A reducer in a robot's wrist is open at its back and needs a lid that keeps grease in and dust out. Measure from the outer face of the reducer's flange, which is 200 mm across and 18 mm thick. The reducer's body, 156 mm in diameter, stands 20 mm out of that face, with an O-ring 3.5 mm above it. Eight 9 mm holes on a 180 mm circle lead through the flange to M8 threads in the link behind. The flange lies in a recess of that link, 202 mm wide, flush with the rim round it. The same screws must hold lid and reducer: each is tightened to about 25 kN, and by friction they pass on 2,300 N·m. New grease has to enter through the lid. It is seen from outside and painted like its neighbours. Keep it light; 1,500 a year.

The lid lies in the clamped stack, so it must be solid under the screws and can be thin elsewhere. I cast it in A356 in a gravity die, which pays at 1,500 a year for so simple a shape, and turn the fits. Upright outer walls would drag in the die, so they have 2° of draft and widen toward the flange, by 0.5 mm in radius over the upper 14 mm and by 0.35 mm over the rim's 10 mm.

It is a cup, 206 mm across and 32 mm high. The 156 mm bore, 23 mm deep, slips over the reducer's body and squeezes the O-ring; its chamfered mouth lets the ring in, and 3 mm are left over the body for grease. The end wall is 9 mm thick.

Round the bore, 19 mm of metal stand under each screw. A bare M8 head would press with about 330 MPa there, so the counterbores are 15.5 mm wide and take hardened 15 mm washers: 25,000 / 120 = 208 MPa. As cast, A356 yields at about 100 MPa and would let the screws slacken, so the casting must be heat-treated to T6. That yields at about 200 MPa and, held in by the metal round the washer, bears a little more; there is not much in hand. The heads sink below the top. A thread for a grease nipple goes through the end wall, 40 mm off centre.

CAD program (CadQuery, mm):

```python
"""J5 cover."""

import cadquery as cq

# The outer walls have 2 degrees of draft and widen toward the flange
J5_COVER = [(0, 23), (78, 23), (78, 1), (79, 0), (103, 0), (102.65, 10), (101, 12), (99.5, 12), (99, 26), (94, 32), (0, 32)]

result = (
    cq.Workplane("XZ")
    .polyline(J5_COVER)
    .close()
    .revolve(360, (0, 0, 0), (0, 1, 0))
    # Cover bolts, with heads that bear at z = 19
    .faces(">Z")
    .workplane(origin=(0, 0, 0))
    .polarArray(180 / 2, 22.5, 360, 8)
    .cboreHole(8.5, 15.5, 32 - 19)
    # Grease nipple, M10x1 through the cover
    .faces(">Z")
    .workplane(origin=(0, 0, 0))
    .pushPoints([(40, 0)])
    .hole(10)
)
```
